This is the housing of a ship's refrigeration gauge. Positions start at the centre of its back plane: y up, z forward.

- It sits on the gauge's socket at z = 6 mm, with M5 screws at y = -9 and 13. Their 9.5 mm heads, 3.75 mm high with seals, must not pass the back plane.
- The stem's rubber sleeve needs a 25.5 mm hole at the bottom, z = 15. The burst plug needs 16 mm at the top, z = 14.
- A 91 mm dial goes inside. A bezel of 99.4 mm bore goes over the wall, down to z = 24.
- The window's sponge gasket, 92 to 98.5 mm across, rests at z = 36.9.
- Three standoffs for the bezel need 4.2 mm holes at z = 30, at 90°, 210° and 355° anticlockwise from the right.
- Someone may push the top rim back with 150 N.
- Expect spray and salt air; inside pressure must follow the atmosphere.
- We need 10,000 a year from a 40-tonne press.

A cup drawn from 1.5 mm steel gives wall, back and gasket seat in one piece. Blanking a disc of about 150 mm takes π x 150 x 1.5 x 300 = 212 kN, or 22 tonnes. At 3 mm it would take 43, too much for the press. Paint protects it from salt.

At 96 mm outside, it leaves 1 mm round the dial and 1.7 mm inside the bezel. The rim is trimmed flat and lies wholly under the gasket.

The back has a recess 4.5 mm deep, so the screw heads stay 0.75 mm inside the back plane. Its flat is 37 mm across, because the upper head reaches 17.75 mm from the centre. The recess corners are rounded so the sheet can flow.

The wall holes are pierced after drawing, which would pull them out of shape. A 1.5 mm breather sits behind the bezel, out of direct spray.

Taken about the lower screw, a push of 150 N loads the upper one with about 150 x 57 / 22 = 390 N. The thin back must be tested for that.

CAD program (CadQuery, mm):

```python
"""Case."""

from math import atan2, tan
import cadquery as cq

M5_CLEAR = 5.5
CASE_D, CASE_CORNER, STEM_Z = 96, 2, 15
CASE_H, CASE_T, STEM_HOLE = 36.9, 1.5, 25.5  # the rim is trimmed flat and is the window gasket's seat
PAD_D, PAD_FOOT_D, PAD_Z, PAD_BLEND = 39, 56, 6, 4  # recess in the back, which carries the socket
CASE_SCREWS = [(0, -9), (0, 13)]
VENT_HOLE = 16
VENT_Z = 14
LOCK_Z, LOCK_ANGLES = 30, [210, 355, 90]  # side screws
STANDOFF_D = 4.2
BREATHER_D, BREATHER_ANGLE = 1.5, 310  # keeps the case at air pressure; in use it looks down, behind the bezel's skirt
WALL_HOLES = [(STEM_HOLE, 270, STEM_Z), (VENT_HOLE, 90, VENT_Z), (BREATHER_D, BREATHER_ANGLE, LOCK_Z),
              *[(STANDOFF_D, a, LOCK_Z) for a in LOCK_ANGLES]]


def sheet_corner(section, inside, outside, r, thickness):
    """Rounds both sides of a corner in a sheet's section."""
    for (x, y), radius in [(outside, r + thickness), (inside, r)]:
        section.vertices(cq.selectors.NearestToPointSelector((x, y, 0))).fillet(radius).reset()


def case_section():
    lean = CASE_T * tan(atan2(PAD_Z - CASE_T, (PAD_FOOT_D - PAD_D) / 2) / 2)
    pad, pad_top = (PAD_D / 2, PAD_Z - CASE_T), (PAD_D / 2 + lean, PAD_Z)
    foot, foot_back = (PAD_FOOT_D / 2 + lean, CASE_T), (PAD_FOOT_D / 2, 0)
    heel, heel_back = (CASE_D / 2 - CASE_T, CASE_T), (CASE_D / 2, 0)
    section = cq.Sketch().polygon([
        (0, PAD_Z - CASE_T), pad, foot_back, heel_back, (CASE_D / 2, CASE_H),
        (CASE_D / 2 - CASE_T, CASE_H), heel, foot, pad_top, (0, PAD_Z), (0, PAD_Z - CASE_T),
    ])
    for inside, outside, r in [(pad, pad_top, PAD_BLEND), (foot, foot_back, PAD_BLEND),
                               (heel, heel_back, CASE_CORNER)]:
        sheet_corner(section, inside, outside, r, CASE_T)
    return section


case = cq.Workplane("XZ").placeSketch(case_section()).revolve(360, (0, 0, 0), (0, 1, 0))
case = case.cut(cq.Workplane("XY").pushPoints(CASE_SCREWS).circle(M5_CLEAR / 2).extrude(CASE_H))
for d, angle, z in WALL_HOLES:
    case = case.cut(
        cq.Workplane("YZ", origin=(CASE_D / 2, 0, z))
        .circle(d / 2)
        .extrude(5, both=True)
        .rotate((0, 0, 0), (0, 0, 1), angle)
    )

result = case
```
